- Holds the gear train of a floor robot's right drive wheel and swings so that the wheel follows the floor.
- Datum: swing axis at the motor's mounting face; x forward, y up, z outboard, mm.
- Motor: 24.4 can on the axis, inboard; 6.2 boss, two M3 screws 17 apart.
- Wheel axle at (−55, 0), in an 8 × 16 × 5 bearing from z −3 to 2. The wheel, 68 across, reaches z −1; inside its 55 rim, its ribs reach z −6.
- Gears turn on 2 mm pins at (−17.6, 3.7) and (−33.8, −4.1) and reach z 16.5. Tip radii: 14.8 on the pins, 17.4 on the axle.
- Chassis bore round the axis: 28.5, from z −20.5 to −18.3, tapering 0.6° inboard. Thrust rib at z −3.8.
- A spring pulls rearward with 16 N at (0, 26), z 9.5.
- Stop rib above the axle at y 22; wheel load 18 N.
- A lid closes the outboard side and carries the arm's outer pivot.
- Dust and hair; 100,000 a year.

The motor already lies on the swing axis, so a sleeve round its can serves as the inner pivot. It is 23 mm long and tapers from 28.6 mm at the same 0.6° as the chassis bore, which leaves about 0.13 mm all round. A collar ends at z −3.5, 0.3 mm short of the thrust rib.

I mould it in ABS. Case, sleeve, pin bosses and posts all draw along z, so a two-plate mould without slides is enough. The floor is 2 mm thick and the wall 1.8 mm at its mouth.

Eight ribs on a 15.9 mm circle crush against the 16 mm bearing and take up moulding scatter. Three bosses take the lid's screws.

The spring hooks on a 5.4 mm post that rises from a 3 mm ear. Even with its end free, the root sees 16 × 6.5 × 32 / (π × 5.4³) = 7 MPa. A block on the wall above the axle reaches y 22 and meets the stop rib.

CAD program (build123d, mm):

```python
"""Right arm case."""

import math
from build123d import *

WALL, THIN = 2, 1.8
DRAFT, DEEP = 1, 0.6  # degrees, on low and on deep walls
BIG, SMALL, TINY, FINE = 2.9, 2.2, 2, 1.7  # thread-forming screws
PILOT = {BIG: 2.3, SMALL: 1.75, TINY: 1.6, FINE: 1.35}
LEAD_IN = 0.4
ROOT = 0.5
PINION = (0.6, 12, 3.7)
FIRST_GEAR = ((0.6, 48, 3), (0.6, 12, 4.5))
SECOND_GEAR = ((0.6, 48, 3.5), (0.8, 12, 6.8))
WHEEL_GEAR = (0.8, 42, 6)
SHIFT = 0.3
LAYERS = (2.5, 6.2)  # where the two cluster gears start, over the case's outer face
PIN_SEAT = 1.97
PIN_Z = -2.2
BEARING_Z = -3  # a 688 bearing, 8 x 16 x 5
MOTOR_370 = dict(d=24.4, length=31, shaft=2, out=6, flat=2.2, screws=17, thread=3, boss=6.2)
ARM_L = 55
ARM_DEPTH = 16.8
POST_H = 26
POST_R = 4.5
POST_D = 5.4
ARM_STOP = 22  # over the axle
SLEEVE_R = 14.3


def polar(r, angle, at=(0, 0)):
    return at[0] + r * math.cos(math.radians(angle)), at[1] + r * math.sin(math.radians(angle))


def heading(a, b):
    return math.degrees(math.atan2(b[1] - a[1], b[0] - a[0]))


def lean(height, draft=DEEP):
    return height * math.tan(math.radians(draft))


def rect(x0, x1, y0, y1, r=0):
    with BuildSketch() as s, Locations(((x0 + x1) / 2, (y0 + y1) / 2)):
        RectangleRounded(abs(x1 - x0), abs(y1 - y0), r) if r else Rectangle(abs(x1 - x0), abs(y1 - y0))
    return s.sketch


def disc(d, *centres):
    with BuildSketch() as s, Locations(*(centres or [(0, 0)])):
        Circle(d / 2)
    return s.sketch


def poly(*corners):
    """A polygon; a corner with a third number is rounded to that radius."""
    with BuildSketch() as s:
        with BuildLine():
            Polyline(*(c[:2] for c in corners), close=True)
        make_face()
        for x, y, r in (c for c in corners if len(c) > 2):
            fillet(s.vertices().sort_by_distance((x, y, 0))[0], r)
    return s.sketch


def hull(*rings, grow=0):
    """A belt drawn round circles, each given as (centre, radius)."""
    rings = [(c, r + grow) for c, r in rings]
    ring, angle, spans = max(rings, key=lambda k: (k[0][0] + k[1], k[0][1])), 1e-6, []
    while True:
        turns = [((heading(ring[0], c) - math.degrees(math.acos((ring[1] - r) / math.dist(ring[0], c))) - angle) % 360, (c, r))
                 for c, r in rings if math.dist(ring[0], c) > abs(ring[1] - r)]
        turn, following = min(turns)
        angle += turn
        if spans and angle > spans[0][0] + 359.9:
            break
        spans.append((angle, ring, following))
        ring, angle = following, angle + 1e-6
    with BuildSketch() as s:
        with BuildLine():
            for (a, (c0, r0), (c1, r1)), (b, _, _) in zip(spans, spans[1:] + spans[:1]):
                Line(polar(r0, a, c0), polar(r1, a, c1))
                ThreePointArc(polar(r1, a, c1), polar(r1, a + (b - a) % 360 / 2, c1), polar(r1, b, c1))
        make_face()
    return s.sketch


def around(sketch, count, start=0):
    with BuildSketch() as s, PolarLocations(0, count, start):
        add(sketch)
    return s.sketch


def drafted(sketch, z0, z1, draft=0, plane=Plane.XY, twin=False):
    """Extrudes a sketch from z0, where it has its full size, to z1. twin: also on the left side."""
    solids = []
    for face in sketch.faces():
        solid = Solid.extrude(face.moved(Pos(0, 0, z0)), (0, 0, z1 - z0))
        if draft:
            sides = [f for f in solid.faces() if abs(f.normal_at().Z) < 0.5]
            solid = solid.draft(sides, Plane((0, 0, z0), z_dir=(0, 0, z1 - z0)), draft)
        solids.append(solid.moved(plane.location))
    return solids + [solid.mirror(Plane.YZ) for solid in solids if twin]


def pad(*args, **more):
    add(drafted(*args, **more))


def cut(*args, **more):
    add(drafted(*args, **more), mode=Mode.SUBTRACT)


def spin(*corners, mode=Mode.ADD):
    """Revolves a profile of (radius, height) corners about z."""
    return revolve(Plane.XZ * poly(*corners), Axis.Z, mode=mode)


def lead_in(d, points, z, way, size=LEAD_IN, deep=0.1):
    """Countersinks holes whose mouths lie at z; way: into them."""
    cut(disc(d + 2 * size, *points), z, z + way * (size + deep), 45)


def cove(part, r, where=lambda x, y, z: True):
    """Rounds the sharp inside corners of a part, or those whose middles pass the test `where`."""
    sides, corners = {}, []
    for face in part.faces():
        for edge in face.edges():
            sides.setdefault(edge, []).append(face)
    for edge, faces in sides.items():
        middle = edge.position_at(0.5)
        if len(faces) == 2 and where(*middle) and faces[0].normal_at(middle).cross(faces[1].normal_at(middle)).dot(edge.tangent_at(0.5)) < -0.6:
            corners.append(edge)
    fillet(corners, r)


def handed(hand):
    if hand < 0:
        mirror(about=Plane.YZ, mode=Mode.REPLACE)


def shift_of(teeth):
    return SHIFT if teeth < 17 else -SHIFT


def tip_r(gear):
    return gear[0] * (gear[1] / 2 + 1 + shift_of(gear[1]))


def centres(a, b):
    return a[0] * (a[1] + b[1]) / 2


def apex(a, ra, b, rb):
    d = math.dist(a, b)
    return polar(ra, heading(a, b) + math.degrees(math.acos((ra * ra + d * d - rb * rb) / (2 * ra * d))), a)


def gearbox(shafts, meshes, depth, ears, spans):
    """A train's layout. ears: (shaft, angle) of the lid's screws; spans: the heights that each cluster gear fills."""
    rings = [(at, round(tip_r(wheel) + 0.7 + THIN, 1)) for at, (wheel, _) in zip(shafts, meshes)] + [(shafts[-1], 13.5)]
    return dict(shafts=shafts, meshes=meshes, depth=depth, rings=rings, spans=spans, motor_turn=heading(shafts[-1], shafts[-2]) + 90,
                ears=[polar(rings[k][1] + 1.3, angle, shafts[k]) for k, angle in ears], ratio=math.prod(w[1] / p[1] for w, p in meshes))


def span(cluster, z):
    return z, z + cluster[0][2] + cluster[1][2]


ARM_MESHES = [(WHEEL_GEAR, SECOND_GEAR[1]), (SECOND_GEAR[0], FIRST_GEAR[1]), (FIRST_GEAR[0], PINION)]
ARM_FIRST = polar(centres(*ARM_MESHES[2]), 168)
ARM_SECOND = apex(ARM_FIRST, centres(*ARM_MESHES[1]), (-ARM_L, 0), centres(*ARM_MESHES[0]))
ARM = gearbox([(-ARM_L, 0), ARM_SECOND, ARM_FIRST, (0, 0)], ARM_MESHES, ARM_DEPTH, [(0, 130), (0, 235), (3, 262)],
              [span(SECOND_GEAR, LAYERS[1]), span(FIRST_GEAR, LAYERS[0])])


def motor_screws(motor, at=(0, 0), turn=0):
    return [polar(motor["screws"] / 2, turn + k * 180, at) for k in (0, 1)]


def gear_case(part, box, motor):
    """The open case of a train: motor face, pin bosses and screw ears."""
    depth, pins = box["depth"], box["shafts"][1:-1]
    pad(hull(*box["rings"], grow=0.15), 0, depth, DEEP)
    cut(hull(*box["rings"], grow=-THIN), depth, WALL, DEEP)
    cove(part, ROOT)
    pad(disc(5.7, *box["ears"]), 0, depth, DEEP)
    cut(disc(PILOT[SMALL], *box["ears"]), depth, 2.5, 0.55)
    pad(disc(5, *pins), 0, PIN_Z - 1, DRAFT)
    for at, (low, _) in zip(pins, box["spans"]):
        pad(disc(4.6, at), WALL, low - 0.2, DRAFT)
    cut(disc(PIN_SEAT, *pins), PIN_Z, WALL)
    cut(disc(PIN_SEAT, *pins), WALL, depth, -DEEP)
    for at, (low, _) in zip(pins, box["spans"]):
        lead_in(PIN_SEAT, [at], low - 0.2, -1)
    screws = motor_screws(motor, box["shafts"][-1], box["motor_turn"])
    cut(disc(motor["boss"] + 0.1, box["shafts"][-1]) + disc(motor["thread"] + 0.3, *screws), 0, WALL)


def ribbed(d):
    """A bearing's seat, with eight crush ribs that take up the moulding's scatter."""
    return disc(d + 0.12) - (around(rect(0, d, -d / 20, d / 20), 8) - disc(d - 0.1))


def bearing_seat(at):
    pad(disc(19.6, at), 0, BEARING_Z - 1, DRAFT)
    cut(Pos(at) * ribbed(16), BEARING_Z, 0)
    cut(disc(16.6, at), WALL, 0, 5)  # lead-in
    cut(disc(13.6, at), BEARING_Z, BEARING_Z - 1)


def post_ear():
    return hull(((0, 0), 10), ((0, POST_H), POST_R))


hand = 1

with BuildPart() as p:
    gear_case(p, ARM, MOTOR_370)
    bearing_seat(ARM["shafts"][0])
    bore = MOTOR_370["d"] / 2 + 0.1
    spin((bore, 0), (SLEEVE_R, 0), (SLEEVE_R - lean(23), -23), (bore + lean(23), -23))  # the arm swings on this sleeve and on its lid's journal
    pad(disc(32) - disc(25.5), 0, -3.5, DRAFT)
    cut(disc(2 * bore), 0, -4)
    outside = hull(*ARM["rings"], grow=-1)
    pad(post_ear() + rect(-ARM_L - 3, -ARM_L + 3, 15, ARM_STOP) - outside, 0, 3, DRAFT)  # spring post and upper stop
    pad(disc(POST_D, (0, POST_H)), 3, ARM_DEPTH, DEEP)
    cut(disc(2.1, (0, POST_H)), ARM_DEPTH, 7, DEEP)
    lead_in(2.1, [(0, POST_H)], ARM_DEPTH, -1)
    handed(hand)

result = p.part
```
